- Limits the rocking of a four-wheel bogie in a truck's fork to 5° each way.
- Datum: the fork floor's top, and the rear face of a cross tie that stands on it.
- Bogie pivot: 380 behind the tie, 104 above the floor. A tail on the bogie points at the tie; its end is 320 from the pivot, 30 high and 50 thick.
- The front wheels run on both sides, with 60 mm between them.
- The lifting beam comes down to 224 above the floor.
- Floor steps of 15 mm rock the bogie only 2°, so the stop works with the truck jacked up. With one axle's wheels off, the other two weigh 42 kg each and press the tail down or up with 0.6 kN.
- Yearly need: 24.

Both limits can come from one piece if the tail plays between two jaws. The stop is a plate with a notch, cut from 20 mm S355 and welded to floor and tie. At 20 thick it leaves 20 mm to the wheel on each side.

The notch follows from the angle. At 5° the tail's corner stands 320 × sin 5° + 15 × cos 5° = 42.8 from the pivot's height, so the notch is 85.7 high and centred 104 above the floor. It is 25 deep. The tail enters it by 15 and keeps 10 from its bottom.

The plate measures 75 × 180. That leaves 50 mm of solid web behind the notch, far more than 0.6 kN asks, and 44 mm below the lowered beam.

The part in build123d (millimetres):

```python
"""Bogie stop. It stands on the floor between the front wheels, with its back to a fork tie; the bogie's tail plays between its jaws.

Drawn flat: X runs back from the tie's rear face, Y up from the floor's top, and Z = 0 is the plate's middle.
"""

import math
from build123d import *

FLOOR_GAP = 30
WEB = 20
FORK_FLOOR_T = 6
FORK_FLOOR_TOP = FLOOR_GAP + FORK_FLOOR_T
BOGIE_Z = 140
BOGIE_ROCK = 5
TAIL_L = 320
TAIL_H = 30
BOGIE_STOP, BOGIE_STOP_JAW = (75, 180), 25

rock = math.radians(BOGIE_ROCK)
with BuildPart() as stop:
    with BuildSketch():
        Rectangle(*BOGIE_STOP, align=Align.MIN)
        with Locations((BOGIE_STOP[0], BOGIE_Z - FORK_FLOOR_TOP)):
            RectangleRounded(2 * BOGIE_STOP_JAW, 2 * TAIL_L * math.sin(rock) + TAIL_H * math.cos(rock), 5, mode=Mode.SUBTRACT)
    extrude(amount=WEB / 2, both=True)

result = stop.part
```
